- Lies between an exoskeleton's back plate and the wearer's shoulder blades, and joins the plate to the shoulder straps.
- Datum: the middle of the cushion on its front.
- Back plate, behind: 88 wide; holds the pad by hook tape, 80 × 80, centred 23 below the datum.
- Cushion, in front: 92 × 90, also held by hook tape, removable for washing.
- Shoulder straps: 60 wide, sewn on at 76 to each side and 55 above, leaning 15° inward as they rise.
- Neck: keep the middle 50 mm free from 70 above the datum upward.
- Load: pushes on the back with up to 180 N.
- Sweat, dust, frequent washing.
- 300 a year.

180 N on the cushion alone, 92 × 90 mm, would be 22 kPa. The pad must therefore be stiff enough to spread the push further. I make it 5 mm thick, from two 1.5 mm padded cloths with 2 mm of foam between them. Both are faced with loop cloth, so plate and cushion hold on without sewn-on patches.

Cloth and foam alone are not stiff enough for that. Spread over 150 × 90 mm, the push would be 13 kPa, but 31 mm beyond the plate's edge they, at about 5 MPa in bending, would give way by some 30 mm. So a polypropylene sheet, 150 × 90 × 2 with its corners rounded to 10 mm like the pad's, lies in a window in the foam, centred on the datum and so below the straps' seams. It gives way by only 2 mm, and brings the pressure down toward 13 kPa once the cushion is squeezed.

It is about 220 mm at its widest and 161 high. That width puts the strap centres, 76 out, about 25 inside the edge, so all but the outermost few millimetres of each strap lie on cloth that can be sewn. The lower edge lies 69 below the datum and covers the hook tape, which would otherwise catch clothing.

The top dips about 30 mm between the straps, to keep off the neck. All corners have 10 mm radii, so that none digs in. They don't keep the cut edge from fraying in the wash, so it is bound all round with 20 mm knitted polyester tape, which follows the corners; it is folded over the edge and sewn before the straps go on. One flat outline, the same on both sides, needs only a simple cut for all three layers, the sheet with its window, and that binding.

The model, in OpenSCAD:

```openscad
// Back pad. Y points up and Z toward the wearer; the origin is on the rear face, straight behind the datum.

$fn = 96;

PAD_T = 5;
PAD_Z = 455;
PAD_CORNER = 10;
SHEET = [150, 90, 2];  // the polypropylene sheet inside
PAD = [[60, 386], [100, 408], [110, 442], [98, 542], [50, 548], [32, 518]];

// A whole outline from its right half.
function mirrored(half) = concat(
    half,
    [for (i = [len(half) - 1 : -1 : 0]) [-half[i][0], half[i][1]]]
);

// Rounds the outer corners, then the inner ones.
module rounded_polygon(corners, radius) {
    offset(r = -radius) offset(delta = radius)
        offset(r = radius) offset(delta = -radius)
            polygon(corners);
}

module rounded_rectangle(width, height, radius) {
    offset(r = radius)
        square([width - 2 * radius, height - 2 * radius], center = true);
}

// Two padded cloths with foam between them. The sheet in the foam's window and the tape that binds the edge aren't drawn.
module back_pad() {
    difference() {
        linear_extrude(height = PAD_T)
            rounded_polygon(mirrored([for (p = PAD) [p[0], p[1] - PAD_Z]]), PAD_CORNER);

        // the foam's window, which the sheet fills
        translate([0, 0, (PAD_T - SHEET[2]) / 2])
            linear_extrude(height = SHEET[2])
                rounded_rectangle(SHEET[0], SHEET[1], PAD_CORNER);
    }
}

back_pad();
```
